- The visible cylinder of a dummy counterbalance on a 1:10 desk robot. It swings on two side pins while a rod slides in and out of its nose. There is no spring inside.
- Datum: the pin axis, crossing the barrel's centreline at x = 0; x runs toward the rod.
- Yoke: flat inner faces at y = ±20.4; elsewhere nowhere nearer than 19.3 mm to the centreline with the barrel at +15°, in line with the yoke. At −4° the yoke's front edge comes within 16.7 mm of the centreline, under the barrel near x = 11.
- Pins: 2.96 mm journals, entering from both sides as far as y = ±14.
- Rod: 4.4 mm across and 52 mm long from its eye. The eye moves between x = 48.7 and 72.5.
- Rear cap: spigot 29.5 mm across and 2 mm long, at x = −14.5.
- Swing −4° to +30°. It carries its own weight and light handling, indoors.
- 3,000 a year.

In use, nothing pushes on this piece except fingers, so moulded ABS is strong enough and keeps weight off the yoke. A single core forms the hollow and draws out at the rear, where the cap later closes it.

The rod's tail travels from x = −3.3 to 20.5. The guide in the nose runs from x = 26 to 36.5, so the rod never leaves it. It narrows from 5.0 to about 4.8 mm, which leaves the 4.4 mm rod loose enough to slide dry.

The round wall is about 2 mm thick. At the pins it grows into flat ears at y = ±19.9, which leaves 0.5 mm to the yoke on each side. The ears are about 3.3 mm thick there, to give the pins a longer bearing, and they fade out toward the nose. The 3.1 mm pin holes are drilled in line after moulding.

CAD program (CadQuery, mm):

```python
"""Balancer barrel."""

import cadquery as cq

BARREL_REAR, BARREL_NOSE, BARREL_EAR = -14.5, 36.5, 19.9
BARREL_SKIN = [(0, BARREL_REAR), (16.7, BARREL_REAR), (16.1, 30, 2), (13.4, 30.6), (13, 33.1, 1), (9.4, 33.6), (8.6, BARREL_NOSE - 0.3, 1.2), (2.9, BARREL_NOSE), (0, BARREL_NOSE)]
BARREL_ROOM = [(0, BARREL_REAR), (14.9, BARREL_REAR), (14, 28.2, 1), (11.4, 28.6), (11, 31.2), (7, 31.6), (6.6, 33.5), (4.4, 33.5), (4.2, 26), (0, 26)]
LIFTING_EYE = [(1, 15.2), (4, 19, 1.5), (8, 19, 1.5), (11, 15.2)]
BARREL_PAD, BARREL_PLUG = [(-9, 15.2), (-8.6, 17.6), (-2.4, 17.6), (-2, 15.2)], ((1, 7), 18.6)
ROD_D = 4.4
PIN_D = 3


def outline(corners):
    sketch = cq.Sketch().polygon([c[:2] for c in corners + corners[:1]])
    for u, v, radius in (c for c in corners if len(c) > 2):
        sketch = sketch.reset().vertices(cq.selectors.NearestToPointSelector((u, v, 0))).fillet(radius)
    return sketch.reset()


def turned(profile):
    """A profile of (radius, place along the axis) turned about the x axis."""
    plane = cq.Plane(origin=(0, 0, 0), xDir=(0, 0, -1), normal=(0, -1, 0))
    return cq.Workplane(plane).placeSketch(outline(profile)).revolve(360, (0, 0, 0), (0, 1, 0))


def barrel_ears(less=0):
    """The flats for the trunnions, which fade into the barrel toward its nose."""
    rows = [(BARREL_REAR, BARREL_EAR, 5.6, 12.4), (5, BARREL_EAR - less * 0.15, 4.6, 11.4), (16, 15.2, 3, 9)]
    wires = [
        cq.Wire.makePolygon(
            [
                (x, s * (y - less), s * z)
                for s in (1, -1)
                for y, z in ((11, less - root), (ear, less / 2 - flat), (ear, flat - less / 2), (11, root - less))
            ],
            close=True,
        )
        for x, ear, flat, root in rows
    ]
    return cq.Workplane(obj=cq.Solid.makeLoft(wires, True))


cast = False

eye = cq.Workplane("XZ").placeSketch(outline(LIFTING_EYE)).extrude(1.2, taper=5)
barrel_pad = cq.Workplane("XZ").placeSketch(outline(BARREL_PAD)).extrude(4, taper=3)
plug = (
    cq.Workplane("XZ", origin=(0, -16, 0))
    .moveTo(*BARREL_PLUG[0])
    .circle(2 / 2)
    .extrude(BARREL_PLUG[1] - 16, taper=3)
    .faces("<Y")
    .edges()
    .fillet(0.3)
)

part = turned(BARREL_SKIN).union(barrel_ears())
for feature in (eye, barrel_pad, plug):
    part = part.union(feature).union(feature.mirror("XZ"))

part = part.cut(turned(BARREL_ROOM)).cut(barrel_ears(3))

rod_hole = (
    cq.Workplane("YZ", origin=(26, 0, 0))
    .circle((ROD_D + 0.6) / 2)
    .extrude(BARREL_NOSE - 26, taper=0.55)
)
part = part.cut(rod_hole)

if not cast:
    part = part.cut(cq.Workplane("XZ").circle((PIN_D + 0.1) / 2).extrude(BARREL_EAR, both=True))

result = part
```
